- Guides water round the pump wheel of a pool cleaner, from the filtered room up to the outlet grille.
- Datum: the wheel's axis, Z 0 on the tops of four posts, Z up.
- Posts: at X ±31, Y ±31, about 8.2 mm across, for 4.2 x 19 thread-forming screws from above. Water comes in between them from all sides.
- Wheel: 68 mm across, blades from Z 2.8 to Z 17, at up to 2,800 rpm. It may run out a little, and must not touch.
- Outlet collar: bore 71.8 mm, lower end at Z 26. It is fixed to another piece and must lift away freely.
- A wall stands at X 50.
- Flow: 14 m³/h or more. Chlorinated water, no sun.
- Needed: 20,000 a year.

The duct has one critical size, its gap to the wheel. A bore of 70.9 to 70.5 mm along the blades leaves 1.3 to 1.4 mm a side. More would let water leak back over the tips, and less would risk a touch.

Water turns in from all sides, so the lower edge flares to 75 mm within the first 2.4 mm. A sharp edge there would make the flow break away just before the blades.

I mould it in ABS, since it carries little load and sees no sun. The wall is about 2.5 mm, the same as the flange. Four rounded lugs reach out to the posts, and the rest of the flange stays at 80.5 mm, clear of the wall at X 50.

The top ends at Z 25.6, so 0.4 mm remains to the collar. Nothing joins the two, and the collar lifts straight off. Its bore is wider than the duct's, so the jet meets no step. The mould parts at the flange without slides.

CAD program (FreeCAD, mm):

```python
"""Outlet duct. Z 171 here is the brief's Z 0, on the tops of the posts."""

import math
import FreeCAD as App
import Part
from FreeCAD import Vector

DRAFT = 1
THIN_WALL = 2.5
SCREW_CLEAR = 4.6
GRILLE_Z = 198
DUCT_D, DUCT_Z, DUCT_POST = 70.5, 171, 31
AXIS_Z = Vector(0, 0, 1)


def tan(degrees):
    return math.tan(math.radians(degrees))


def both(x, y):
    """The four mirror images of a place."""
    return [(a * x, b * y) for a in (-1, 1) for b in (-1, 1)]


def pad(w, h, z0, z1, r, draft=DRAFT):
    """A block: w by h with corners r at z0, narrower by its draft at z1."""
    inset = abs(z1 - z0) * tan(draft)
    foot = rounded(w, h, r, z0)
    head = rounded(w - 2 * inset, h - 2 * inset, r - inset, z1)
    return Part.makeLoft([foot, head], True, True)


def rounded(w, h, r, z):
    x, y = w / 2, h / 2
    a, b = x - r, y - r
    return Part.Wire([
        Part.makeLine(Vector(x, -b, z), Vector(x, b, z)),
        Part.makeCircle(r, Vector(a, b, z), AXIS_Z, 0, 90),
        Part.makeLine(Vector(a, y, z), Vector(-a, y, z)),
        Part.makeCircle(r, Vector(-a, b, z), AXIS_Z, 90, 180),
        Part.makeLine(Vector(-x, b, z), Vector(-x, -b, z)),
        Part.makeCircle(r, Vector(-a, -b, z), AXIS_Z, 180, 270),
        Part.makeLine(Vector(-a, -y, z), Vector(a, -y, z)),
        Part.makeCircle(r, Vector(a, -b, z), AXIS_Z, 270, 360),
    ])


def lathe(*points):
    """Half a section (radius, height), revolved about Z."""
    corners = [Vector(x, 0, z) for x, z in points]
    section = Part.Face(Part.makePolygon(corners + corners[:1]))
    return section.revolve(Vector(0, 0, 0), AXIS_Z, 360)


r, top = DUCT_D / 2, GRILLE_Z - 1.4

lug = pad(15, 11, DUCT_Z, DUCT_Z + THIN_WALL, 5).translated(Vector(DUCT_POST * 2 ** 0.5 - 2, 0, 0))
lugs = [lug.rotated(Vector(0, 0, 0), AXIS_Z, angle) for angle in (45, 135, 225, 315)]

duct = lathe((0, DUCT_Z), (r + 5, DUCT_Z), (r + 5, DUCT_Z + THIN_WALL), (r + 2.9, DUCT_Z + THIN_WALL), (r + 2.4, top), (0, top))
duct = duct.multiFuse(lugs).removeSplitter()

bore = lathe((0, DUCT_Z), (r + 2.2, DUCT_Z), (r + 0.8, DUCT_Z + 0.8), (r + 0.2, DUCT_Z + 2.4), (r - 0.1, top), (0, top))
duct = duct.cut(bore)

for x, y in both(DUCT_POST, DUCT_POST):
    duct = duct.cut(Part.makeCylinder(SCREW_CLEAR / 2, THIN_WALL, Vector(x, y, DUCT_Z)))

result = duct.removeSplitter()
Part.show(result)
```
